The glass guard of a countertop grill hangs on a polished metal frame: two uprights and a rail across the top. This is the right upright, seen by the operator.

The datum is the top of the foot plate it is welded to. The frame's top edge is 215.5 mm above. The rail comes in from the left at a right angle, and the corner should look continuous, with no open tube end. On the plate there is room 32 mm from front to rear. Sideways, screw heads begin 10.5 mm to the right of the upright's middle. A rubber glazing channel, 6 mm wide and 197 mm long, is glued up its rear face.

Someone may push the top of the frame rearward with 100 N, right at this corner. Steam and fat reach it, and it is wiped daily. We make 3,000 frames a year.

The push at the top decides the section. 100 N at 215 mm bends the upright's foot with 21,500 N·mm from front to rear, so the tube's long side should lie that way. A stock rectangular tube of 15 x 30 x 1 mm has a section modulus of about 640 mm³ in that direction, which gives some 34 MPa. That is low for stainless 304.

The 15 mm width leaves 3 mm beside the screw heads and a rear face wide enough for the glazing channel. The 30 mm depth fits the plate.

The tube is sawn square at the foot and at 45° at the top, with the long side outward. It is 215.5 mm long outside and 200.5 mm inside. A rail of the same section with the same mitre closes the corner without caps. The post is TIG welded to rail and plate, and the whole frame is then polished, so the seams disappear. Its 1.5 mm corner radii are those of the stock tube.

The part in FreeCAD (millimetres):

```python
"""Right post."""

import FreeCAD as App
import Part
from FreeCAD import Vector

HEIGHT = 425
TOP = 208
TUBE_W, TUBE_D, TUBE_T, TUBE_R = 15, 30, 1, 1.5
PLATE_T = 1.5
POST_Z = TOP + PLATE_T
POST_L = HEIGHT - POST_Z
length = POST_L


def rounded_bar(w, d, h, r):
    bar = Part.makeBox(w, d, h, Vector(-w / 2, -d / 2, 0))
    uprights = [e for e in bar.Edges if e.BoundBox.ZLength > h / 2]
    return bar.makeFillet(r, uprights)


# Tube, left overlong for the mitre cut
blank = length + TUBE_W
bore = rounded_bar(TUBE_W - 2 * TUBE_T, TUBE_D - 2 * TUBE_T, blank, TUBE_R - TUBE_T)
tube = rounded_bar(TUBE_W, TUBE_D, blank, TUBE_R).cut(bore)

# 45 degree mitre, full length on the +X side
profile = Part.makePolygon([
    Vector(-TUBE_W, -TUBE_D, length - 1.5 * TUBE_W),
    Vector(TUBE_W, -TUBE_D, length + 0.5 * TUBE_W),
    Vector(TUBE_W, -TUBE_D, length + 2 * TUBE_W),
    Vector(-TUBE_W, -TUBE_D, length + 2 * TUBE_W),
    Vector(-TUBE_W, -TUBE_D, length - 1.5 * TUBE_W),
])
mitre = Part.Face(profile).extrude(Vector(0, 2 * TUBE_D, 0))

result = tube.cut(mitre)
Part.show(result)
```
